Soft nose pads need a hard core by which to hang on spectacles. The core pivots on an M1 screw inside a metal channel 0.9 mm wide, which reaches 1.2 mm behind the screw's axis and 1.0 mm in front of it. The pad is soft PVC, moulded round the core: its back is 1.2 mm in front of the axis, it is 1.8 mm thick, and it measures 12 mm across the screw by 6.5 mm along it. The pad should rock freely, and mustn't pull off when the glasses are wiped or adjusted. Sweat gets in. The yearly number is 200,000.

The part is flat and tiny, so it is blanked from nickel silver strip in one stroke and tumbled to take off the burrs. The strip is 0.6 mm thick, which leaves 0.3 mm of play in the channel and lets the pad tilt a little sideways as well.

The eye is 2.2 mm across, 0.1 mm clear of the channel's back when centred on the screw. Its 1.2 mm hole is loose on the M1 thread.

PVC doesn't bond to the metal, so the shape has to hold it. A neck 2.2 mm wide leads to a crossbar 5 mm long and 0.8 mm deep, between 1.6 and 2.4 mm in front of the axis. That leaves 0.4 mm of plastic behind the bar to hold the pad on and 0.6 mm in front of it to cushion the nose. The bar's corners are rounded so that they don't cut the plastic.

The model, in FreeCAD:

```python
"""Pad stem."""

import FreeCAD as App
import Part
from FreeCAD import Vector

STEM_T, STEM_W, STEM_HOLE, STEM_L, STEM_FOOT = 0.6, 2.2, 1.2, 1.6, (0.8, 5)

foot = Part.makeBox(*STEM_FOOT, STEM_T, Vector(STEM_L, -STEM_FOOT[1] / 2, -STEM_T / 2))
upright = [e for e in foot.Edges if abs(e.tangentAt(e.FirstParameter).z) > 0.9]
foot = foot.makeFillet(STEM_T / 2, upright)

z = -STEM_T / 2
top_left = Vector(0, STEM_W / 2, z)
bottom_left = Vector(0, -STEM_W / 2, z)
bottom_right = Vector(STEM_L, -STEM_W / 2, z)
top_right = Vector(STEM_L, STEM_W / 2, z)

outline = Part.Wire([
    Part.Arc(top_left, Vector(-STEM_W / 2, 0, z), bottom_left).toShape(),
    Part.LineSegment(bottom_left, bottom_right).toShape(),
    Part.LineSegment(bottom_right, top_right).toShape(),
    Part.LineSegment(top_right, top_left).toShape(),
])
hole = Part.makeCylinder(STEM_HOLE / 2, STEM_T, Vector(0, 0, z))

stem = Part.Face(outline).extrude(Vector(0, 0, STEM_T))
stem = stem.cut(hole).fuse(foot).removeSplitter()

result = stem
Part.show(result)
```
